Two of these plates, side by side on one hub, turn a cylinder's pull into the tilt of a pump's mast. From the hub's axis, the hub is 90 mm across and the cylinder's 25 mm pin lies 148 mm out; its eye is 30 mm wide between the plates, and both plates must fit within 70 mm. At each end of the tilt an edge of the plates lands on a fixed 30 mm bar whose face is 59 mm from the axis and leans 11.3 degrees towards the pin, with contact 130 mm along that face at one end and 80 at the other. The cylinder pulls up to 21.4 kN, and if the pump is driven into a wall, the bar at 130 mm pushes each plate with 28 kN. The yearly need is 240.

A flat lever with straight edges can be lever and end stop in one. It is laser-cut from 12 mm S355 and welded to the hub.

Its two flanks taper from 59 mm off the hub's axis to a 30 mm radius round the pin, which gives the 11.3 degrees at which the bars lie. The full flank therefore meets the bar, and no separate stop has to be fitted.

The wall strike sets the strength. Just outside the hub the plate is 102 mm wide. The bar's 28 kN and the cylinder's share together bend it with about 3.0 kN m, or 145 MPa, against a yield of 355. At the cylinder's full pull the pin presses on its hole with 10.7 kN / (12 x 25 mm) = 36 MPa.

The plate's inner end is a saddle that holds the hub over about 150 degrees, cut 0.3 mm larger than the hub for welding. The pin's hole is 25.2 mm. Two plates with the eye between them take about 55 of the 70 mm.

The model, in FreeCAD:

```python
"""Crank arm."""

import math
import FreeCAD as App
import Part
from FreeCAD import Vector

WELD_PLAY = 0.3
CRANK_R = 148
CRANK_T = 12
CRANK_HUB_D = 90
CRANK_ROOT_R = 59
CRANK_END_R = 30
PIN_D = 25
PIN_PLAY = 0.2


def holes(d, points):
    """Round holes in the arm."""
    return [Part.makeCylinder(d / 2, CRANK_T + 2, Vector(x, y, -CRANK_T / 2 - 1)) for x, y in points]


CRANK_LEAN = (CRANK_ROOT_R - CRANK_END_R) / CRANK_R

flank = [(x + r * CRANK_LEAN, r * math.sqrt(1 - CRANK_LEAN**2)) for x, r in ((0, CRANK_ROOT_R), (CRANK_R, CRANK_END_R))]
z = -CRANK_T / 2
root_low, end_low = [Vector(x, -y, z) for x, y in flank]
root_high, end_high = [Vector(x, y, z) for x, y in flank]
outline = Part.Wire([
    Part.LineSegment(root_low, end_low).toShape(),
    Part.Arc(end_low, Vector(CRANK_R + CRANK_END_R, 0, z), end_high).toShape(),
    Part.LineSegment(end_high, root_high).toShape(),
    Part.LineSegment(root_high, root_low).toShape(),
])
arm = Part.Face(outline).extrude(Vector(0, 0, CRANK_T))
arm = arm.cut(holes(CRANK_HUB_D + WELD_PLAY, [(0, 0)]) + holes(PIN_D + PIN_PLAY, [(CRANK_R, 0)]))

result = arm
Part.show(result)
```
